- The soft trailing edge of a jellyfish robot's bell: it lengthens the rim and follows it passively through the water.
- Datum: the bell's axis, at the level of its lower edge.
- Bell's edge: inside it runs a rebate 8 mm high, 160.2 mm across at the bottom and about 1.6 mm deep. The bell's wall above has an inner radius of curvature of 64 mm. The edge lies at the datum's level at the ribs and rises midway between them, by 3 mm in six of the gaps, by 1 mm in one and by 6 mm in one; the rebate's top stays level, so 5, 7 and 2 mm of its height are left there.
- Eight steel rib tips, 5 mm wide and 0.1 thick, come down through the rebate every 45 degrees and end 1.1 mm below the edge. Over each tip the bell's wall keeps its full thickness.
- One marker pin, 0.6 mm thick, enters 7.5 mm below the edge.
- Motion: the free edge comes in by about 17 mm in 0.45 s, and sinks by about 7 mm. The legs lean: they stand at radius 52 at the open edge's height, and at 55 at the closed edge's.
- Fresh water; 5 a year.

Nothing drives this part, so it has to be limp enough for the water to bend. I cast it in a very soft silicone, Shore 00-10, and let it thin from 1.5 mm in the rebate to 1 mm at the hem.

It reaches at most 18 mm below the level of the bell's edge at the ribs, and widens slightly to 162 mm. When closed, the hem is at a radius of about 63 mm, some 8 mm clear of the legs.

At the ribs the upper 8 mm lap inside the rim and are bonded there. Midway between the ribs the rim rises, and the bonded lap is 5 mm in most gaps and only 2 mm at the highest rise. Eight beds, 5.4 mm wide, take the rib tips and the bell's full wall over them, which also keys the band against turning. The bed's floor falls inward, to give the tip room as it swings.

The hem's height varies round the band, and there is one split, 1 mm wide. The mould parts at the hem. The pin's hole is only 0.4 mm, so the rubber closes on it.

The part in CadQuery (millimetres):

```python
"""Flap."""

import math
import cadquery as cq

BELL_D, APEX_H, SEAM_H, DOME_R = 164, 140, 82, 67
BELL_WALL = 3  # Shore 00-10, about 56 kPa
LAP_H, LAP_T = 90, 0.5  # the raised band where bell and flap overlap
LAP_DROP = 0.5  # the shoulder of the lap slopes, so that air leaves the mould
SCALLOP_W = 60
FLAP_R, HEM_R, HEM_H, HEM_WALL, SPLIT_AZ = 80, 81, 63, 1, -47
SPLIT_W = 1
HEM = (  # degrees from the split, and height
    (0, 72), (4, 68), (10, 65.5), (20, 65), (32, 65), (47, 66), (72, 66), (102, 64), (122, 66), (147, 70), (162, 74), (182, 71), (207, 67.5),
    (232, 66), (257, 64.5), (272, 64), (284, 64.5), (295, 67), (307, 72), (318, 68), (329, 66), (344, 67), (360, 68),
)
RIBS = 8
RIB_AZ = 15
RIB_TIP_L = 12.5
TIP_PLAY, TIP_RELIEF = 0.2, 40  # the tip's bed in the flap, whose floor falls inward as the tip swings
RIB_WIDTHS = (9, 8, 7, 6, 5)
BOND = 0.1  # film of silicone adhesive on ribs and flap
ANCHOR_ANGLE = 72
MARKER_Y = 5
FLAP_MARKER_H = 74.5
MARKER_LEANS = (23, 39, 49, 64, 64, 96)
PRICK_D = 0.4  # the silicone closes on the pin


def sin(angle):
    return math.sin(math.radians(angle))


def cos(angle):
    return math.cos(math.radians(angle))


def turned(shape, azimuth):
    return shape.rotate((0, 0, 0), (0, 0, 1), azimuth)


RIB_PITCH = 360 / RIBS
DOME_H = APEX_H - DOME_R
CROWN_R = BELL_D / 2 - math.sqrt((DOME_R + LAP_T) ** 2 - (SEAM_H - DOME_H) ** 2)
LINING_R = DOME_R - BELL_WALL
LAP_R = math.hypot(FLAP_R - CROWN_R, SEAM_H - DOME_H)


def lining(angle, depth=0):
    """Radius and height of a point that lies so deep under the bell's inside."""
    return cq.Vector(CROWN_R + (LINING_R - depth) * sin(angle), DOME_H + (LINING_R - depth) * cos(angle))


def dome_at(height, radius):
    """The point at that height on an arc about the dome's centre."""
    return cq.Vector(CROWN_R + math.sqrt(radius**2 - (height - DOME_H) ** 2), height)


def strip(angle, depth=0):
    """Radius and height of a point that lies so deep under a rib's outer face."""
    return lining(angle, BOND + depth)


def section():
    """Draws in radius and height; the origin is the bell's, at the seam."""
    return cq.Workplane("XZ", origin=(0, 0, -SEAM_H))


RIB_TIP_RUN = cq.Vector(cos(ANCHOR_ANGLE), -sin(ANCHOR_ANGLE)) * RIB_TIP_L
TIP_BED_W = RIB_WIDTHS[-1] + 2 * TIP_PLAY


def rib_lands(width):
    """A block over each rib's tip, from just under the tip up past the lap."""
    foot = strip(ANCHOR_ANGLE) + RIB_TIP_RUN - cq.Vector(0, BOND)
    heel = foot - cq.Vector(cos(TIP_RELIEF), sin(TIP_RELIEF)) * (2 * BELL_WALL)
    land = (
        section()
        .polyline([heel, foot, (BELL_D / 2, foot.y), (BELL_D / 2, LAP_H + 1), (heel.x, LAP_H + 1)])
        .close()
        .extrude(width / 2, both=True)
    )
    return [turned(land, k * RIB_PITCH) for k in range(RIBS)]


def flap_form():
    """The solid that the flap's outside bounds, with the beds that the bell's lands and the ribs' tips fill; the origin is the bell's."""
    top, shoulder = dome_at(LAP_H - BOND, LINING_R), dome_at(LAP_H - LAP_DROP - BOND, LAP_R)
    form = (
        section()
        .polyline([(FLAP_R, SEAM_H), (HEM_R, HEM_H), (0, HEM_H), (0, top.y), top, shoulder])
        .threePointArc(dome_at((shoulder.y + SEAM_H) / 2, LAP_R), (FLAP_R, SEAM_H))
        .close()
        .revolve(360, (0, 0), (0, 1))
    )
    for land in rib_lands(TIP_BED_W):
        form = form.cut(land)
    return form


def under_hem():
    """The open ring that lies under the hem's line; both its ends lie in the split."""
    gap = math.degrees(SPLIT_W / 2 / HEM_R)
    azimuths = [SPLIT_AZ - RIB_AZ + gap / 2 + angle * (1 - gap / 360) for angle, _ in HEM]
    rails = [
        cq.Edge.makeSpline(
            [cq.Vector(radius * cos(azimuth), radius * sin(azimuth), height - SEAM_H) for azimuth, (_, height) in zip(azimuths, HEM)]
        )
        for radius in (FLAP_R - BELL_WALL, HEM_R + BELL_WALL)
    ]
    ring = cq.Solid.extrudeLinear(cq.Face.makeRuledSurface(*rails), cq.Vector(0, 0, HEM_H - SEAM_H))
    return cq.Workplane(obj=ring)


def flap_casting():
    """A band that laps inside the bell's rim and thins toward its hem; its ends meet at the split."""
    top, seam = dome_at(LAP_H, LINING_R), dome_at(SEAM_H, LINING_R)
    inside = (
        section()
        .polyline([seam, (HEM_R - HEM_WALL, HEM_H), (0, HEM_H), (0, LAP_H), top])
        .threePointArc(dome_at((LAP_H + SEAM_H) / 2, LINING_R), seam)
        .close()
        .revolve(360, (0, 0), (0, 1))
    )
    split = cq.Workplane("XY").box(SCALLOP_W / 4, SPLIT_W, LAP_H).translate((FLAP_R, 0, 0))
    return flap_form().cut(inside).cut(turned(split, SPLIT_AZ - RIB_AZ)).cut(under_hem())


def marker_pin(radius, height, lean):
    """A marker pin where it enters the bell, in the bell's coordinates."""
    pin = (
        cq.Workplane("XY")
        .cylinder(3 * BELL_WALL, PRICK_D / 2)
        .rotate((0, 0, 0), (0, 1, 0), lean)
        .translate((radius, MARKER_Y, height - SEAM_H))
    )
    return turned(pin, -RIB_PITCH)


flap = flap_casting().cut(marker_pin((FLAP_R + HEM_R) / 2, FLAP_MARKER_H, MARKER_LEANS[-1]))

result = flap
```
